- Front cover of a right prosthetic shin, worn under trousers; it carries no body weight.
- Datum: knee axis in the leg's mid-plane; x left, y back, z up, mm.
- Frame: outer faces at x ±34, M3 threads at (−23,−127) in y,z.
- Inside: a battery guard, 68 wide, reaches y −45.6 from z −42.5 to −112.5.
- Above: the knee cuff, whose lower edge runs 3 over the line (−70,−26), (−43,−10), (−8,−44), (34,−44).
- Behind: the rear cover, meeting near y 6 at the top and y 14 at z −226.
- Below: the ankle fairing, with M3 bushes on both sides at y −20, z −272.
- Status light: strip 41.7 × 3.7 with a 6.2 head, sloping 50°, centred at (−46,−35,−41), facing 52° outward from the front.
- Leg limit: 135 wide, 125 deep.
- Five a year. The printer is too low for it upright.

For five a year a mould is out of reach, so the shell is printed in tough resin and painted. It is 293 mm tall and is built leaning 40° to fit the tank.

A 2.4 mm wall is enough for a cover. The outside is 120 mm across at the calf and about 55 mm ahead of the knee axis, which clears the guard.

Two 10 mm bosses inside reach to the frame's faces. Each has a 3 mm seat under a 6.4 mm counterbore, so the M3 heads sink in and don't catch on cloth. Two countersunk screws hold the lower end to the fairing.

The edge at the rear cover keeps half of a 0.8 mm joint gap, so print errors don't make the covers bind. Below z −226 it curves forward and leaves a wedge of the fairing in view. The slanted opening takes the light strip from outside. A shallow bevel follows the top edge.

The model, in CadQuery:

```python
"""Front shell right."""

import math
import cadquery as cq

SIDES = (-1, 1)  # the wearer's sides, as the sign of x
CLEAR = {2.5: 2.9, 3: 3.4, 4: 4.5, 5: 5.5, 6: 6.6}
SINK = 2.24  # ISO 10642 head, in diameters
PLATE_X = 29
PLATE_T = 5
SHELL_SCREW_Y = 23
SHELL_SCREW_Z = -127
SHIN = [(-316, -27, 27, -49, 41, (3, 2.8), 12), (-275, -27, 27, -50, 39, (3, 2.8), 12), (-240, -30, 30, -51, 40, (2.8, 2.7), 10),
        (-213, -35, 35, -52, 43, 2.6, 5), (-185, -42, 42, -53, 48, (2.4, 2.5), 3), (-157, -49, 49, -53, 50, 2.4, 3), (-130, -55, 55, -54, 52, (2.3, 2.4), 3),
        (-102, -58, 58, -54, 54, (2.2, 2.4), 3), (-70, -60, 60, -55, 55, (2.2, 2.4), 3), (-40, -60, 60, -56, 55, (2.2, 2.4), 3), (0, -57, 57, -56, 54, (2.2, 2.4), 3)]
SHELL_WALL, SHELL_BOTTOM, SEAM_GAP, SHELL_BOSS_D, SHELL_CBORE, SHELL_SEAT = 2.4, -303, 0.8, 10, 6.4, 3
SHELL_LEAN = -40  # the two long shells are drawn leaning, as they stand in the printer's tank
RIM = [(-70, -26), (-43, -10), (-8, -44), (34, -44), (36, -56), (70, -76)]  # the shells' top edge, from the side
RIM_BEVEL, RIM_STATIONS = (6, 1.3), range(-42, 43, 7)
SEAM = [(6, -30), (13, -138), (14, -226)]
WEDGE_FRONT = [(0, -272), (-24, SHELL_BOTTOM)]
FAIRING_SCREW_Y = -20
FAIRING_SCREW_Z = -272
LIGHT_AT = (46, -35, -41)
LIGHT_FACING = 52
LIGHT_SLANT = 50
LIGHT = (42, 4)
LIGHT_HEAD_D = 6.5
UPRIGHT = cq.Plane((0, 0, 0), (0, 0, 1), (0, 1, 0))
FAR = 400


def oval(x, y0, y1, z0, z1, n, mid):
    """The outline across X at x: y0 to y1 wide at height mid, z0 to z1 high. n: 2 an ellipse, 4 nearly square; (above, below)."""
    y, half, edges = (y0 + y1) / 2, (y1 - y0) / 2, []
    turns = [k * math.pi / 400 for k in range(401)]
    for high, power in zip((z1 - mid, z0 - mid), n):
        rise = [abs(math.sin(t)) ** (2 / power) if 0 < k < 400 else 0 for k, t in enumerate(turns)]
        fine = [cq.Vector(x, y + half * math.copysign(abs(math.cos(t)) ** (2 / power), math.cos(t)), mid + high * r) for t, r in zip(turns, rise)]
        run = [0]
        for a, b in zip(fine, fine[1:]):
            run.append(run[-1] + (b - a).Length)
        points = [fine[0]]
        for k in range(1, 12):
            s = run[-1] * k / 12
            i = sum(r <= s for r in run) - 1
            points.append(fine[i] + (fine[i + 1] - fine[i]) * ((s - run[i]) / (run[i + 1] - run[i])))
        points.append(fine[-1])
        ways = [cq.Vector(0, 0, way * high).normalized() * (run[-1] / 12) for way in (1, -1)]
        edges.append(cq.Edge.makeSpline(points, tangents=ways, parameters=list(range(13)), scale=False))
    return cq.Wire.assembleEdges(edges)


def even(rows):
    """Rows at even steps, on curves that pass through the given ones and never overshoot them."""
    flat = [(*r[:5], *(r[5] if isinstance(r[5], tuple) else (r[5], r[5])), r[6]) for r in rows]
    steps = [math.hypot(b[0] - a[0], max(abs(v - u) for u, v in zip(a[1:5], b[1:5]))) for a, b in zip(flat, flat[1:])]
    rates = [[(v - u) / h for u, v in zip(a, b)] for a, b, h in zip(flat, flat[1:], steps)]
    slopes = [rates[0], *([2 * p * q / (p + q) if p * q > 0 else 0 for p, q in zip(a, b)] for a, b in zip(rates, rates[1:])), rates[-1]]
    out, count = [], min(max(round(sum(steps) / 15), 20), 40)
    for i in range(count):
        s, k = i * sum(steps) / (count - 1), 0
        while k < len(steps) - 1 and s > steps[k]:
            s, k = s - steps[k], k + 1
        t, h = s / steps[k], steps[k]
        r = [(1 + 2 * t) * (1 - t) ** 2 * a + t * (1 - t) ** 2 * h * p + t * t * (3 - 2 * t) * b + t * t * (t - 1) * h * q for a, b, p, q in zip(flat[k], flat[k + 1], slopes[k], slopes[k + 1])]
        out.append((*r[:5], (r[5], r[6]), r[7]))
    return out


def body(rows, wall=0.0, past=1.0):
    """A smooth solid through rows. With wall: the room inside it, which runs past the open ends."""
    near = [(rows[max(k - 1, 0)], rows[min(k + 1, len(rows) - 1)]) for k in range(len(rows))]
    rows = [(r[0], *(r[i] + wall * math.hypot(1, (b[i] - a[i]) / (b[0] - a[0])) * (1 if i % 2 else -1) for i in range(1, 5)), *r[5:]) for r, (a, b) in zip(rows, near)]
    if wall:
        rows[0] = (rows[0][0] - past, *rows[0][1:])
        rows[-1] = (rows[-1][0] + past, *rows[-1][1:])
    return cq.Solid.makeLoft([oval(*r).moved(UPRIGHT.location) for r in even(rows)])


def on_skin(skin, point, way):
    """The place where a line from point along way leaves skin, with Z square to the surface."""
    point, way = cq.Vector(*point), cq.Vector(*way).normalized()
    inside = cq.Edge.makeLine(point - way * FAR, point + way * FAR).intersect(skin)
    hit = max(inside.Vertices(), key=lambda v: v.Center().dot(way))
    face = min(skin.Faces(), key=lambda f: f.distance(hit))
    return cq.Plane(hit.Center(), normal=face.normalAt(hit.Center()))


def light_outline():
    """The slanted strip, with a round head at its upper end."""
    a = math.radians(LIGHT_FACING)
    plane = cq.Plane(LIGHT_AT, (math.cos(a), math.sin(a), 0), (math.sin(a), -math.cos(a), 0))
    reach, turn = (LIGHT[0] - LIGHT[1] - 2) / 2, math.radians(180 - LIGHT_SLANT)
    strip = cq.Workplane(plane).slot2D(LIGHT[0], LIGHT[1], -LIGHT_SLANT).extrude(LIGHT[0] / 3, both=True)
    head = (
        cq.Workplane(plane)
        .center(reach * math.cos(turn), reach * math.sin(turn))
        .circle(LIGHT_HEAD_D / 2)
        .extrude(LIGHT[0] / 3, both=True)
    )
    return strip.union(head)


def front_half(skin):
    """The front part of the shin's skin, with its screw bosses."""
    y, z = -SHELL_SCREW_Y, SHELL_SCREW_Z
    seam = [(u - SEAM_GAP / 2, v) for u, v in SEAM]

    room = cq.Workplane(obj=body(SHIN, SHELL_WALL))
    for side in SIDES:
        boss = (
            cq.Workplane("YZ", origin=(side * (PLATE_X + PLATE_T), y, z))
            .circle(SHELL_BOSS_D / 2)
            .extrude(side * PLATE_X)
        )
        room = room.cut(boss)

    above = (
        cq.Workplane("YZ")
        .polyline([*RIM, (RIM[-1][0], FAR), (RIM[0][0], FAR)])
        .close()
        .extrude(FAR, both=True)
    )
    keep = (
        cq.Workplane("YZ")
        .polyline([(-FAR, SHELL_BOTTOM), (-FAR, 0), (seam[0][0], 0), *seam])
        .threePointArc(*WEDGE_FRONT)
        .close()
        .extrude(FAR, both=True)
        .cut(above)
    )
    shell = cq.Workplane(obj=skin).cut(room).intersect(keep)

    for side in SIDES:
        outside = cq.Plane((side * (PLATE_X + PLATE_T + PLATE_X), y, z), normal=(side, 0, 0))
        shell = shell.copyWorkplane(cq.Workplane(outside)).cboreHole(CLEAR[3], SHELL_CBORE, PLATE_X - SHELL_SEAT, PLATE_X)

        # the fairing screws, through the front shell's sides
        place = on_skin(skin, (0, FAIRING_SCREW_Y, FAIRING_SCREW_Z), (side, 0, 0))
        shell = shell.copyWorkplane(cq.Workplane(place).workplane(offset=0.5)).cskHole(CLEAR[3], SINK * 3 + 1, 90, 2 * SHELL_WALL)
    return shell


def rim_bevel(skin):
    """The bevel along the front shell's top edge."""
    (high, deep), slope, sections = RIM_BEVEL, (0, RIM[0][0] - RIM[1][0], RIM[0][1] - RIM[1][1]), []
    for x in RIM_STATIONS:
        edge = on_skin(skin, (x, *RIM[1]), slope)
        section = cq.Plane(edge.origin, edge.zDir, edge.zDir.cross(cq.Vector(0, 0, 1)))
        corners = [(-1.5 * deep, high / 2), (deep, -2 * high), (deep, high / 2)]
        sections.append(cq.Wire.makePolygon([section.toWorldCoords(p) for p in corners], close=True))
    return cq.Workplane(obj=cq.Solid.makeLoft(sections))


def make_front_shell_left():
    skin = body(SHIN)
    return (
        front_half(skin)
        .cut(rim_bevel(skin))
        .cut(light_outline())
        .rotate((0, 0, 0), (1, 0, 0), SHELL_LEAN)
    )


result = make_front_shell_left().mirror("YZ")
```
